This block closes one end of a drone's frame over the power line it rolls on, and carries a wheel drive. Sizes are from the middle of its lower edge, in mm. Two keels lie under it and a floor on it at height 33, all with screw holes at 57 either side; the deck has one in the middle at height 86. These holes lie 7 behind the outer face. Two wheel cheeks, 50 apart, have 4.5 holes at heights 45 and 77. Truss plates on the outer face have holes at (40, 21) and (74, 9), both sides. A hot resistor sits on the inner face, with 3.2 holes at (47.85, 6.6) and (66.15, 26.4). Joint sleeves must pass: 30 across centred 2.3 below the edge, and 44 across centred 14.8 below. The wheel can put 184 N upward, 52 outboard of the holes' plane. We need 60 a year.

Everything meets here on six sides, so one milled piece of 6061-T6 holds the faces true to each other. It also draws heat from the resistor.

- **Profile:** a bar 168 mm wide and 33 mm high carries a tower 50 mm wide up to the deck, all 14 mm thick. The profile is cut from plate in one go.
- **Channel:** an arch of 25 mm radius, centred 9 mm below the edge, leaves 3.3 mm over the 30 mm sleeve.
- **Threads:** M4 in the edges for keels, floor, deck and cheeks, M4 right through for the trusses, and M3 for the resistor.
- **Strength:** the wheel's moment is 184 x 52 = 9.6 N m. Over screws 32 mm apart it pulls 300 N at the upper pair. Beside the upper window two legs of 6 x 14 mm remain: 300 x 25 / 392 = 19 MPa.
- **Windows:** two openings take out metal between the threads.

CAD program (FreeCAD, mm):

```python
"""Apex block. Closes the frame at one end and carries two truss plates and a wheel drive.

The origin is the middle of the lower edge, on the inner face; y runs up and z runs to the outer face.
The constants that end in _Z, and the heights in TRUSS_SCREWS, count from the ground; the lower edge lies at FRAME_LOW.
"""

import math
import FreeCAD as App
import Part
from FreeCAD import Vector

PITCH = {2: 0.4, 2.5: 0.45, 3: 0.5, 4: 0.7, 5: 0.8, 6: 1}
PLATE = 3
ARM_Z, CLAMP_H, CLAMP_LOW = 362, 18, 15
FLOOR_Z = ARM_Z + CLAMP_H
BAY_Z, BAY_H = FLOOR_Z + PLATE, 50
DECK_Z = BAY_Z + BAY_H
CHANNEL_Z = 338
CHANNEL_R = 25
APEX_T, APEX_HALF, TOWER_HALF, APEX_SCREW_X = 14, 84, 25, 57
TOWER_SCREWS_Z = (392, 424)
RESISTOR_HOLES = [(-9.15, 9.9), (9.15, -9.9)]
TRUSS_SCREWS = [(40, 368), (74, 356)]


def facing(origin, way):
    """A place whose z axis points that way."""
    return App.Placement(Vector(*origin), App.Rotation(Vector(0, 0, 1), Vector(*way)))


def tapped(d, depth):
    """A blind tapped hole, down from z = 0, with the drill's run-on and point."""
    core, end = (d - PITCH[d]) / 2, depth + 4 * PITCH[d]
    down = Vector(0, 0, -1)
    thread = Part.makeCylinder(d / 2, depth, Vector(0, 0, 0), down)
    run_on = Part.makeCylinder(core, end - depth, Vector(0, 0, -depth), down)
    point = Part.makeCone(core, 0, core * math.tan(math.radians(20)), Vector(0, 0, -end), down)
    return thread.multiFuse([run_on, point]).removeSplitter()


def upright_edges(shape):
    """The edges that run through the thickness."""
    return [e for e in shape.Edges if e.BoundBox.ZLength > APEX_T / 2]


def rounded_block(width, height, radius, low):
    """A block as thick as the apex, centred on x = 0, with rounded corners and its lower side at y = low."""
    box = Part.makeBox(width, height, APEX_T, Vector(-width / 2, low, 0))
    return box.makeFillet(radius, upright_edges(box))


FRAME_LOW, FRAME_H = ARM_Z - CLAMP_LOW, CLAMP_LOW + CLAMP_H


def arch(half):
    """A bar over both keels, with the conductor's channel."""
    bar = rounded_block(2 * half, FRAME_H, 2, 0)
    bar = bar.cut(Part.makeCylinder(CHANNEL_R, APEX_T, Vector(0, CHANNEL_Z - FRAME_LOW, 0)))
    return bar.makeFillet(1, [e for e in upright_edges(bar) if abs(e.CenterOfMass.x) < CHANNEL_R])


def arch_holes(x, y, thickness, way):
    """Two places on the upper (way 1) or lower (way -1) edge of an arch."""
    return [facing((s * x, y, thickness / 2), (0, way, 0)) for s in (-1, 1)]


ON_WING = App.Placement(Vector(APEX_SCREW_X, FRAME_H / 2, 0), App.Rotation(Vector(1, 0, 0), 180))  # the brake resistor's seat on an apex block

top = DECK_Z - FRAME_LOW
tower_h = top - FRAME_H + 2
block = arch(APEX_HALF).fuse(rounded_block(2 * TOWER_HALF, tower_h, 1, top - tower_h)).removeSplitter()
block = block.makeFillet(3, [e for e in upright_edges(block)
                             if abs(e.CenterOfMass.y - FRAME_H) < 0.01 and abs(e.CenterOfMass.x) < TOWER_HALF + 1])

cuts = [
    rounded_block(20, 14, 6, FRAME_H - 14 / 2),
    rounded_block(38, 18, 6, sum(TOWER_SCREWS_Z) / 2 - FRAME_LOW - 18 / 2),
]
cuts += [Part.makeCylinder(4 / 2, APEX_T, Vector(s * x, z - FRAME_LOW, 0)) for x, z in TRUSS_SCREWS for s in (-1, 1)]

for place in arch_holes(APEX_SCREW_X, FRAME_H, APEX_T, 1) + arch_holes(APEX_SCREW_X, 0, APEX_T, -1):
    cuts.append(tapped(4, 8).transformed(place.toMatrix()))

tower_places = [facing((0, top, APEX_T / 2), (0, 1, 0))]
tower_places += [facing((s * TOWER_HALF, z - FRAME_LOW, APEX_T / 2), (s, 0, 0)) for s in (-1, 1) for z in TOWER_SCREWS_Z]
for place in tower_places:
    cuts.append(tapped(4, 10).transformed(place.toMatrix()))

for x, y in RESISTOR_HOLES:
    place = ON_WING * App.Placement(Vector(x, y, 0), App.Rotation())
    cuts.append(tapped(3, 7).transformed(place.toMatrix()))

result = block.cut(cuts)
Part.show(result)
```
